The upper cover of a 40 × 20 mm robot servo also holds it to the user's bracket, whose face is at z = 33.2 (from the servo's bottom; x from its middle) with M4 screws on 48 × 10 mm. It meets the case below at z = 27.8, over a lip of 38.5 × 18.5 × 1.2 mm; it clears gears of Ø17.92 to z = 37.1 at x = -10, Ø15 to z = 39.7 at x = 1.2 and Ø13.74 to z = 31.9, then Ø10 to 36.1 and Ø3.84 to 39.9, at x = 10.05, with Ø4 screw heads at y = ±6 there, and locates a Ø10 × 2.5 bearing from z = 40.1 on the first axis and Ø4.02 bushes, seated at z = 40.3, on the others. M2 screws at x = ±17.7, y = ±7.7 seat at z = 40, a horn turns above z = 44 on a Ø6 shaft, stall brings 3.92 N·m and 260 N at the bearing, and 15,000 are needed a year.

The gears leave little wall: a Ø18.3 room for the largest leaves 0.85 mm at the sides. That is thin for a casting, and draft would take more, so I mill the case from 6061-T6 and anodise it.

The gear room, the bearing seat and both bush seats are cut from below in one set-up, which keeps the three axes true to each other. The room steps up from 37.5 to 40.3 mm only where the upper gears and the bearing need it. Toward the far end it is 16.6 wide, 0.3 clear of the screw heads.

The bearing seat is Ø10.01, so the outer ring can float, and a Ø8.8 relief keeps the roof off the inner ring. The seat ends at 42.7. The plateau at 43.05 would leave 0.35 mm over it and 0.15 mm over the relief, so a Ø12.8 boss rises to 43.9.

The ears are 2.4 mm thick. At stall the torque alone puts 3.92 / (4 × 0.0245) = 40 N on each bracket screw. Corner reliefs let the case screws' heads sit low.

CAD program (CadQuery, mm):

```python
"""Top case."""

import cadquery as cq

LENGTH, WIDTH, CORNER_R = 40, 20, 2
SEAM_HIGH = 27.8
SEAM_BREAK = 0.1
SEAT_Z, SHOULDER_Z, PLATEAU_Z, BOSS_Z = 40, 41.6, 43.05, 43.9
PLATEAU_W, PLATEAU_END, PLATEAU_R = 17.2, 15.1, 2
BOSS_D, SHAFT_HOLE_D = 12.8, 6.3
EDGE_BREAK, SHOULDER_BREAK = 0.3, 0.2
SCREW_X, SCREW_Y = 17.7, 7.7
NOTCH_R, NOTCH_NOSE_R = 2.2, 0.8
PLATEAU_MARGIN = 1.4  # the reliefs' chamfer stops this far from the plateau
SKIRT = 0.7
LIP_H = 1.2
M2_CLEAR = 2.2
LEAD_IN = 0.3  # at the mouths of seats and bores
EAR_SPAN, EAR_W, EAR_Z, EAR_T = 54.6, 18.4, 33.2, 2.4
EAR_TIP_R, EAR_BLEND_R, EAR_BREAK = 1, 3, 0.25
EAR_BREAK_FROM = 22  # the chamfer mill can't come nearer the wall
MOUNT_X, MOUNT_Y, MOUNT_D, MOUNT_SLOT = 24, 5, 4.5, 2.7
HAT_MODULE, FIRST_PINION_TEETH, HAT_WHEEL_TEETH = 0.3, 14, 45
OUTPUT_MODULE, THIRD_PINION_TEETH, OUTPUT_WHEEL_TEETH = 0.4, 12, 44
OUT_X = -10
CENTRE_X = OUT_X + OUTPUT_MODULE * (OUTPUT_WHEEL_TEETH + THIRD_PINION_TEETH) / 2
FAR_X = CENTRE_X + HAT_MODULE * (HAT_WHEEL_TEETH + FIRST_PINION_TEETH) / 2
WHEEL_ROOM_D, HAT_ROOM_W, WHEEL_ROOM_Z = 18.3, 16.6, 37.5  # the hat gear's room also clears the motor screws' heads
THIRD_ROOM_D, PINION_WAY_W, BEARING_WAY_W, CEILING_Z = 15.6, 10, 11, 40.3
BUSH_SEAT_D = 4
BUSH_SEAT_DEPTH = 2.1
BEARING_D = 10
BEARING_W = 2.5
SEAT_PLAY, OUTPUT_FLOAT = 0.01, 0.1
HIGH_SEAT_D = BEARING_D + SEAT_PLAY
ABUTMENT_D, ABUTMENT_RELIEF = 8.8, 0.2  # the case bears on the outer rings only
HIGH_BEARING_Z = 40.1
HIGH_SEAT_Z = HIGH_BEARING_Z + BEARING_W + OUTPUT_FLOAT
CASE_SCREWS = [(sx * SCREW_X, sy * SCREW_Y) for sx, sy in ((-1, -1), (1, -1), (1, 1), (-1, 1))]


def level(z):
    return cq.Workplane("XY", origin=(0, 0, z))


def mouth(part, d, z):
    """The round edges of diameter d at height z."""
    return [e for e in part.edges("%CIRCLE").vals() if abs(e.radius() - d / 2) < 1e-6 and abs(e.Center().z - z) < 1e-6]


def rounded_block(z, length, width, corner_r, height):
    return level(z).rect(length, width).extrude(height).edges("|Z").fillet(corner_r)


def cylinder(x, z, d, height):
    return level(z).center(x, 0).circle(d / 2).extrude(height)


def stadium(x0, x1, width, z, height):
    return level(z).center((x0 + x1) / 2, 0).slot2D(x1 - x0 + width, width).extrude(height)


def round_ended(x0, x1, width, corner_r, z, height):
    """Round about x0, and square with round corners at x1."""
    return (
        level(z)
        .moveTo(x0, width / 2)
        .threePointArc((x0 - width / 2, 0), (x0, -width / 2))
        .lineTo(x1, -width / 2)
        .lineTo(x1, width / 2)
        .close()
        .extrude(height)
        .edges("|Z and >X")
        .fillet(corner_r)
    )


def ear_plate():
    return (
        rounded_block(EAR_Z, LENGTH, WIDTH, CORNER_R, EAR_T)
        .union(rounded_block(EAR_Z, EAR_SPAN, EAR_W, EAR_TIP_R, EAR_T))
        .edges("|Z")
        .filter(lambda e: abs(abs(e.Center().y) - EAR_W / 2) < 1e-6 and abs(e.Center().x) < LENGTH / 2)
        .fillet(EAR_BLEND_R)
    )


def keyholes():
    """The mounting holes of the +x ear, with their slots toward +x."""
    holes = level(EAR_Z).pushPoints([(MOUNT_X, -MOUNT_Y), (MOUNT_X, MOUNT_Y)]).circle(MOUNT_D / 2).extrude(EAR_T)
    slots = (
        level(EAR_Z)
        .pushPoints([(EAR_SPAN / 2, -MOUNT_Y), (EAR_SPAN / 2, MOUNT_Y)])
        .rect(EAR_SPAN - 2 * MOUNT_X, MOUNT_SLOT)
        .extrude(EAR_T)
    )
    return holes.union(slots)


def shoulder_block():
    """The top of the case, with a relief round each screw head."""
    z, height = SEAT_Z - SEAM_BREAK, SHOULDER_Z - SEAT_Z + SEAM_BREAK
    notches = (
        level(z)
        .rarray(2 * (SCREW_X + NOTCH_R), 2 * (SCREW_Y + NOTCH_R), 2, 2)
        .rect(4 * NOTCH_R, 4 * NOTCH_R)
        .extrude(height)
        .edges("|Z")
        .fillet(NOTCH_R)
    )
    return (
        level(z)
        .rect(LENGTH, WIDTH)
        .extrude(height)
        .cut(notches)
        .edges("|Z")
        .filter(lambda e: abs(e.Center().x) > LENGTH / 2 - 1e-6 or abs(e.Center().y) > WIDTH / 2 - 1e-6)
        .fillet(NOTCH_NOSE_R)
    )


# ears, chamfered except at their roots
ears, keyhole = ear_plate(), keyholes()
roots = ears.intersect(level(EAR_Z).rect(2 * EAR_BREAK_FROM, 2 * WIDTH).extrude(EAR_T)).cut(
    level(EAR_Z).rect(EAR_SPAN, WIDTH - 2 * CORNER_R).extrude(EAR_T)
)
p = ears.cut(keyhole).cut(keyhole.mirror("YZ")).faces("|Z").edges().chamfer(EAR_BREAK).union(roots)

# body up to the screw seats, shoulder, plateau and boss
body = rounded_block(SEAM_HIGH, LENGTH, WIDTH, CORNER_R, SEAT_Z - SEAM_HIGH).faces("|Z").edges().chamfer(SEAM_BREAK)
shoulder = shoulder_block()
margin = (
    round_ended(
        OUT_X, PLATEAU_END + PLATEAU_MARGIN, PLATEAU_W + 2 * PLATEAU_MARGIN, PLATEAU_R + PLATEAU_MARGIN,
        SHOULDER_Z - SHOULDER_BREAK, SHOULDER_BREAK,
    )
    .intersect(shoulder)
    .intersect(
        level(SHOULDER_Z - SHOULDER_BREAK)
        .rect(LENGTH - 2 * NOTCH_NOSE_R, WIDTH - 2 * NOTCH_NOSE_R)
        .extrude(SHOULDER_BREAK)
    )
)
plateau = (
    round_ended(OUT_X, PLATEAU_END, PLATEAU_W, PLATEAU_R, SHOULDER_Z, PLATEAU_Z - SHOULDER_Z)
    .faces(">Z")
    .edges()
    .chamfer(EDGE_BREAK)
)
boss = cylinder(OUT_X, PLATEAU_Z, BOSS_D, BOSS_Z - PLATEAU_Z).faces(">Z").edges().chamfer(EDGE_BREAK)
p = (
    p.union(body)
    .union(shoulder.faces(">Z").edges().chamfer(SHOULDER_BREAK))
    .union(margin)
    .union(plateau)
    .union(boss)
)

# rebate and gear room
rebate = rounded_block(SEAM_HIGH, LENGTH - 2 * SKIRT, WIDTH - 2 * SKIRT, CORNER_R - SKIRT, LIP_H)
low_h, high_h = WHEEL_ROOM_Z - SEAM_HIGH, CEILING_Z - SEAM_HIGH
low_room = stadium(OUT_X, FAR_X, HAT_ROOM_W, SEAM_HIGH, low_h).union(cylinder(OUT_X, SEAM_HIGH, WHEEL_ROOM_D, low_h))
high_room = (
    stadium(OUT_X, CENTRE_X, BEARING_WAY_W, SEAM_HIGH, high_h)
    .union(stadium(CENTRE_X, FAR_X, PINION_WAY_W, SEAM_HIGH, high_h))
    .union(cylinder(CENTRE_X, SEAM_HIGH, THIRD_ROOM_D, high_h))
)
p = p.cut(rebate).cut(low_room).cut(high_room)

# bearing seat, bush seats and screw holes
seat = HIGH_SEAT_Z - CEILING_Z
for d, depth in ((HIGH_SEAT_D, seat), (ABUTMENT_D, seat + ABUTMENT_RELIEF), (SHAFT_HOLE_D, BOSS_Z - CEILING_Z)):
    p = p.cut(cylinder(OUT_X, CEILING_Z, d, depth))
for x in (CENTRE_X, FAR_X):
    p = p.cut(cylinder(x, CEILING_Z, BUSH_SEAT_D, BUSH_SEAT_DEPTH))
p = p.newObject(mouth(p, HIGH_SEAT_D, CEILING_Z) + mouth(p, BUSH_SEAT_D, CEILING_Z)).chamfer(LEAD_IN)
p = p.cut(level(SEAM_HIGH).pushPoints(CASE_SCREWS).circle(M2_CLEAR / 2).extrude(SEAT_Z - SEAM_HIGH))

result = p
```
